A robot's tool shaft slides up and down while a ring-shaped motor round it turns it. This part links motor and shaft. Heights count from the underside of the plate above the motor.

- Two bearings, 35 × 47 × 7, sit at −55 to −48 and at −11 to −4. A spring below pushes the lower one up against the hub.
- Two ball spline nuts, 24 mm across and 36 long, stand end to end from −51.5 to 20.5. Each has a key, 3 × 3 × 15. They must not creep along the axis.
- The armature's web has a 40 mm bore. It comes from below, rests against the hub at −26 and takes four M4 screws on a 50 mm circle. Above the web, 62 mm is free inside it.
- The plate is 25 thick, with a 36 mm hole.
- Torque 1.5 N m, 4 at peak, at 720°/s. A side load on the tool adds 47 N m of bending.
- Two a year.

Bearings outside and spline nuts inside leave a thin sleeve, so it is made of C45 steel: turned, its keyway broached, its bearing seats ground.

The bending puts 47/0.044 = 1.1 kN on the upper bearing, from the 44 mm between the two. Each inner ring sits against the 40 mm body, which also centres the armature. A 60 mm flange takes the armature's screws and passes inside its 62 mm.

The 24 mm bore takes both nuts in line, held by a circlip at each end. One keyway runs right through, so a single broach cuts it for both keys.

Above the bearing the neck is 34 mm. The bearing slides over it, it clears the plate's hole by 1 mm all round, and 3.4 mm of steel remain over the keyway. The top steps down to 30 mm and ends 10 mm above the plate.

CAD program (build123d, mm):

```python
"""Rotor hub. Carries the armature outside and the keyed spline nuts inside."""

import math
from build123d import *

PILOT_PLAY = 0.05
BEARING_PRESS = 0.01
LEAD_IN = 0.5
HUB_BEARING = (35, 47, 7)
DRUM_H = 59
DRUM_WALL = 11
BEARING_LIP = 4
LID_T = 8
LID_SPIGOT_H = 3
ROTOR_SEAT_D = 40
ROTOR_FLANGE_D = 60
ROTOR_FLANGE_Z = -26
ROTOR_FLANGE_T = 6
ROTOR_PCD = 50
ROTOR_NECK_D = 34
ROTOR_NECK_TOP = 24
ROTOR_COLLAR_D, ROTOR_TOP = 30, 35  # the hub's top end, which stands above the plate
SPLINE_NUT_D = 24
SPLINE_NUT_L = 36
SPLINE_NUT_Z = -51.5
SPLINE_NUTS = 2
KEY = (3, 15)
NUT_CLIP = (25.2, 1.2)  # DIN 472 for a bore of 24
LID_Z = LID_T - DRUM_H
LOWER_BEARING_Z = LID_Z + LID_SPIGOT_H - HUB_BEARING[2]
DOWN = (Align.CENTER, Align.CENTER, Align.MAX)
FLIP = Rot(180, 0, 0)


def polar(r, angle):
    return r * math.cos(math.radians(angle)), r * math.sin(math.radians(angle))


def bolt_circle(pcd, count, start=0, centre=(0, 0)):
    return at_angles(pcd, [start + 360 * k / count for k in range(count)], centre)


def at_angles(pcd, angles, centre=(0, 0)):
    return [(centre[0] + x, centre[1] + y) for x, y in (polar(pcd / 2, a) for a in angles)]


def beneath(z, spots):
    return [Pos(x, y, z) * FLIP for x, y in spots]


def broken(profile):
    """A closed (r, z) profile, with a chamfer at each corner that is given as (r, z, chamfer)."""
    points = []
    for k, (r, z, *size) in enumerate(profile):
        for other in (profile[k - 1], profile[(k + 1) % len(profile)]) if size else ():
            share = size[0] / math.dist((r, z), other[:2])
            points.append((r + (other[0] - r) * share, z + (other[1] - z) * share))
        points += [] if size else [(r, z)]
    return points


def section(profile):
    """The half section of a round piece."""
    with BuildSketch(Plane.XZ) as half:
        with BuildLine():
            Polyline(broken(profile), close=True)
        make_face()
    return half.sketch


def ring(bore, d, z0, z1):
    return section([(bore / 2, z0), (d / 2, z0), (d / 2, z1), (bore / 2, z1)])


def drill(places, d, depth, point=False):
    with Locations(*places):
        Cylinder(d / 2, depth, align=DOWN, mode=Mode.SUBTRACT)
    if point:
        with Locations(*[p * Pos(0, 0, -depth) for p in places]):
            Cone(0, d / 2, 0.3 * d, align=DOWN, mode=Mode.SUBTRACT)


NUT_LEVELS = [SPLINE_NUT_Z + k * SPLINE_NUT_L for k in range(SPLINE_NUTS)]
CLIP_LEVELS = (SPLINE_NUT_Z - NUT_CLIP[1], NUT_LEVELS[-1] + SPLINE_NUT_L)


def rotor_hub_profile():
    race, body, flange, bore = (HUB_BEARING[0] + BEARING_PRESS) / 2, (ROTOR_SEAT_D - PILOT_PLAY) / 2, ROTOR_FLANGE_D / 2, SPLINE_NUT_D / 2
    shoulder, flange_top = LOWER_BEARING_Z + HUB_BEARING[2], ROTOR_FLANGE_Z + ROTOR_FLANGE_T
    return [(bore, LOWER_BEARING_Z, LEAD_IN), (race, LOWER_BEARING_Z, LEAD_IN), (race, shoulder), (body, shoulder, LEAD_IN), (body, ROTOR_FLANGE_Z),
            (flange, ROTOR_FLANGE_Z, LEAD_IN), (flange, flange_top, LEAD_IN), (body, flange_top), (body, -DRUM_WALL, LEAD_IN), (race, -DRUM_WALL),
            (race, -BEARING_LIP), (ROTOR_NECK_D / 2, LEAD_IN - BEARING_LIP), (ROTOR_NECK_D / 2, ROTOR_NECK_TOP, LEAD_IN),
            (ROTOR_COLLAR_D / 2, ROTOR_NECK_TOP), (ROTOR_COLLAR_D / 2, ROTOR_TOP, LEAD_IN), (bore, ROTOR_TOP, LEAD_IN)]


CLIP_GROOVES = [(CLIP_LEVELS[0] - 0.1, SPLINE_NUT_Z), (CLIP_LEVELS[1], CLIP_LEVELS[1] + NUT_CLIP[1] + 0.1)]
KEYWAY_R = SPLINE_NUT_D / 2 + KEY[0] / 2 + 0.1

with BuildPart() as hub:
    revolve(section(rotor_hub_profile()), Axis.Z)
    for z0, z1 in CLIP_GROOVES:
        revolve(ring(SPLINE_NUT_D - 2, NUT_CLIP[0], z0, z1), Axis.Z, mode=Mode.SUBTRACT)
    Box(KEYWAY_R, KEY[0], 2 * DRUM_H, align=(Align.MIN, Align.CENTER, Align.CENTER), mode=Mode.SUBTRACT)
    drill(beneath(ROTOR_FLANGE_Z, bolt_circle(ROTOR_PCD, 4, 45)), 4, ROTOR_FLANGE_T)

result = hub.part
```
